Wanted: the outer half of the elastic line that resists a thumb in an unpowered hand trainer. It grips the thumb's tip and hooks into a rigid link.

Datum: the thumb's axis, at the middle of the gripped length.

- Thumb: 19.5 mm across at 6 mm toward the wrist, 17 mm at 6 mm toward the tip. Beyond that it stays bare.
- Link: a 1.4 mm plate with a 3.3 mm round seat, entered from a 4.4 mm window through a 2.2 mm throat, all with their edges rounded to 0.5 mm on both faces. Rims beside it stand 5.9 mm apart at the plate's face and 6.2 mm at their tops, 0.8 mm higher.
- Hanging slack, the seat lies 41 mm toward the wrist and 19 mm off the axis. From there the plate slopes 43 degrees in toward the thumb.
- Spring: 48 to 49 mm free length, 3 to 4 N at 20 per cent stretch.
- Proof pull 15 N, toward the wrist.
- Bare skin, sweat, washing.
- 20,000 a year.

Grip, spring and hook all want rubber, so I compression mould them as one piece in high-tear silicone of 60 Shore A, with no bond to fail.

A 3 mm cord gives 0.95 MPa × 7.07 mm² × (1.2 − 1/1.2²) = 3.4 N at 20 per cent stretch. At 15 N it sees 2.1 MPa. It flares to about 4 mm at the cuff, with a 0.8 mm fillet.

The cuff's bore runs from 19.0 to 16.5 mm over 12 mm, so it stretches by about 3 per cent on the thumb, and the pull wedges it further on. The wall is 1.8 mm.

The stud's 3.2 mm neck sits in the seat between a 5.5 mm bead and a 6 mm button. The button starts at 5.3 mm, to fit between the rims at the plate's face.

Two arcs, of 61 and 62 degrees, bring the slack cord round to the link. They lie in one plane with the cuff's axis and the stud's, so a single parting follows the whole strand and core pins form the bore.

The model, in build123d:

```python
"""Thumb cuff strand. One moulding: cuff or loop, root, cord and stud."""

import math
from collections import namedtuple
from build123d import *

CORD_D = 3
ROOT_D = 4.2  # the cord flares to this at the wall of its ring
ROOT_L = 2.5
ROOT_R = 0.8
LEAD = 4  # the cord runs straight into its bead
BEAD_D = 5.5
BEAD_AT = 2.4  # from the middle of the link's web
BEAD_R = 0.6  # where the cord leaves it
NECK_D = 3.2
BUTTON_D = 6
BUTTON_H = 2.4
SHOULDER_D = 5.3
SHOULDER_H = 0.7
SHOULDER_R = 0.3
PLAY = 0.1  # between stud and link, on the neck's diameter and on its length
CUFF_L = 12
CUFF_WALL = 1.8
CUFF_TAPER = 6
FLARE = 0.4  # of the wide rim, outside
FLARE_L = 3
RIDGE_W = 1.2
RIDGE_H = 0.3
EDGE_R = 0.6
LOOP_D = 19
LOOP_L = 14
LOOP_BORE = 15.4
LOOP_CROWN = 0.4
LOOP_BORE_CROWN = 0.1
LOOP_EDGE_R = 0.5
SEAM_AT = 0.9  # a fine line runs round each rim, this far from the end
SEAM_R = 0.15
WEB = 1.4
KEYHOLE_R = 0.5  # fillet at both ends of the neck, to match the rounded edges of the link's seat
Cuff = namedtuple("Cuff", "bore ridge")
Strand = namedtuple("Strand", "cant bows rise swing")
CUFFS = {
    "Thumb": Cuff(16.5, 25),
    "Finger": Cuff(13.5, 25),
    "Little": Cuff(12, -29),
}
CUFF_STRANDS = {
    "Thumb": Strand(0, [(9, 61), (33, 62)], -10, 25),
    "Index": Strand(5, [(7, 37), (48, 92)], 10, -1),
    "Middle": Strand(-15, [(14, 88), (48, 11)], 10, -21),
    "Ring": Strand(-10, [(8, 99), (43, 12)], -10, 13),
    "Little": Strand(-45, [(13, 91), (33, 15)], -40, -35),
}
LOOP_STRANDS = {
    "Thumb": Strand(45, [(45, -50)], 10, 1),
    "Index": Strand(90, [(45, 0)], 10, 14),
    "Middle": Strand(0, [(37, 0)], 10, 50),
    "Ring": Strand(90, [(36, 0)], 15, 19),
    "Little": Strand(90, [(41, 0)], 10, -15),
}
STRANDS = {"cuff": CUFF_STRANDS, "loop": LOOP_STRANDS}
WORN_CUFFS = {"Thumb": ("Thumb", 11), "Index": ("Finger", -9), "Middle": ("Finger", 102), "Ring": ("Finger", 10), "Little": ("Little", -9)}


def cuff_radius(size, z=0):
    """The radius of a cuff's bore, z from its middle toward the fingertip."""
    return CUFFS[size].bore / 2 + (CUFF_L / 2 - z) * math.tan(math.radians(CUFF_TAPER))


def ring_radius(name, kind):
    """The outside of a cuff or loop at its root."""
    return cuff_radius(WORN_CUFFS[name][0]) + CUFF_WALL if kind == "cuff" else LOOP_D / 2


def bow_plane(name, kind):
    """The plane in which a strand's cord lies. The ring's bore is Z, and the cord leaves it along -Y, which is this plane's X."""
    return Plane(Rot(Z=-90) * Rot(X=-90 - STRANDS[kind][name].cant))


def cord_path(name, kind):
    """The middle line of a strand's cord, from its root to its lead."""
    end, heading = Vector(ring_radius(name, kind) + ROOT_L, 0), Vector(1, 0)
    with BuildLine() as path:
        for length, turn in STRANDS[kind][name].bows:
            run = JernArc(end, heading, length / math.radians(abs(turn)), turn) if turn else Line(end, end + length * heading)
            end, heading = run @ 1, run % 1
    return bow_plane(name, kind) * path.wire()


def stud_place(name, kind):
    """The stud in its strand: at the middle of its neck, with Z toward the bead and Y back along the cord."""
    path, rise = cord_path(name, kind), STRANDS[kind][name].rise
    across = bow_plane(name, kind).z_dir * math.copysign(1, rise)
    lead = Plane(path @ 1, x_dir=across, z_dir=(path % 1).cross(across))
    return Location(lead) * Pos(Y=-LEAD) * Rot(X=-abs(rise)) * Pos(Z=-BEAD_AT)


def make_stud(rise):
    """Bead, neck and button, with the lead of the cord."""
    with BuildPart() as stud:
        face = (WEB + PLAY) / 2
        crest = -face - SHOULDER_H
        with BuildSketch(Plane.XZ) as half:
            with BuildLine():
                flat = math.sqrt((BEAD_D / 2) ** 2 - (BEAD_AT - face) ** 2)
                ThreePointArc((0, BEAD_AT + BEAD_D / 2), (BEAD_D / 2, BEAD_AT), (flat, face))
                Polyline((flat, face), (NECK_D / 2, face), (NECK_D / 2, -face), (SHOULDER_D / 2, -face), (BUTTON_D / 2, crest))
                EllipticalCenterArc((0, crest), BUTTON_D / 2, BUTTON_H - SHOULDER_H, start_angle=-90, arc_size=90)
                Line((0, -face - BUTTON_H), (0, BEAD_AT + BEAD_D / 2))
            make_face()
            fillet(half.vertices().filter_by(lambda v: math.isclose(v.X, NECK_D / 2)), KEYHOLE_R)
            fillet(half.vertices().filter_by(lambda v: math.isclose(v.X, SHOULDER_D / 2)), SHOULDER_R)
        revolve(axis=Axis.Z)
        with BuildSketch(Plane(Pos(Z=BEAD_AT) * Rot(X=abs(rise) - 90))):
            Circle(CORD_D / 2)
        extrude(amount=LEAD)
        fillet(stud.edges(Select.NEW), BEAD_R)
    return stud.part


def make_cuff(size):
    with BuildPart() as cuff:
        wide, narrow = cuff_radius(size, -CUFF_L / 2), cuff_radius(size, CUFF_L / 2)
        with BuildSketch(Plane.XZ) as wall:
            flare = cuff_radius(size, FLARE_L - CUFF_L / 2) + CUFF_WALL, FLARE_L - CUFF_L / 2
            Polygon((wide, -CUFF_L / 2), (wide + CUFF_WALL + FLARE, -CUFF_L / 2), flare, (narrow + CUFF_WALL, CUFF_L / 2), (narrow, CUFF_L / 2), align=None)
            fillet(wall.vertices(), EDGE_R)
        revolve(axis=Axis.Z)
        outside = cuff_radius(size) + CUFF_WALL
        with Locations(Rot(Z=CUFFS[size].ridge) * Pos(Y=RIDGE_W / 2 - RIDGE_H - outside) * Rot(X=-CUFF_TAPER)):  # the ridge beside the root
            add(make_ridge())
    return cuff.part


def make_ridge():
    with BuildPart() as ridge:
        with BuildSketch(Plane.YZ):
            SlotOverall(CUFF_L - EDGE_R, RIDGE_W, rotation=90)
            split(bisect_by=Plane.YZ)
        revolve(axis=Axis.Z)
    return ridge.part


def make_loop():
    with BuildPart() as loop:
        outer, inner, end = LOOP_D / 2, LOOP_BORE / 2, LOOP_L / 2
        with BuildSketch(Plane.XZ) as wall:  # crowned outside and in, which is its draft
            with BuildLine():
                ThreePointArc((outer - LOOP_CROWN, -end), (outer, 0), (outer - LOOP_CROWN, end))
                Line((outer - LOOP_CROWN, end), (inner, end))
                ThreePointArc((inner, end), (inner - LOOP_BORE_CROWN, 0), (inner, -end))
                Line((inner, -end), (outer - LOOP_CROWN, -end))
            make_face()
            fillet(wall.vertices(), LOOP_EDGE_R)
            with Locations((outer - LOOP_CROWN * (1 - SEAM_AT / end) ** 2, 0)), GridLocations(0, LOOP_L - 2 * SEAM_AT, 1, 2):
                Circle(SEAM_R, mode=Mode.SUBTRACT)
        revolve(axis=Axis.Z)
    return loop.part


def make_cord(path, diameter):
    with BuildPart() as cord:
        with BuildSketch(Plane(path @ 0, z_dir=path % 0)):
            Circle(diameter / 2)
        sweep(path=path)
    return cord.part


name = "Thumb"
kind = "cuff"

outside = ring_radius(name, kind)
with BuildPart() as strand:
    add(make_cuff(WORN_CUFFS[name][0]) if kind == "cuff" else make_loop())
    with BuildSketch(bow_plane(name, kind)):  # root
        with BuildLine():
            foot, tip = (outside - ROOT_R, ROOT_D / 2), (outside + ROOT_L, CORD_D / 2)
            Polyline(tip, (tip[0], 0), (foot[0], 0), foot)
            TangentArc(tip, foot, tangent=(-1, 0))
        make_face()
    revolve(axis=Axis.Y)
    fillet(strand.edges(Select.NEW), ROOT_R)
    add(make_cord(cord_path(name, kind), CORD_D))
    with Locations(stud_place(name, kind)):
        add(make_stud(STRANDS[kind][name].rise))

result = strand.part
```
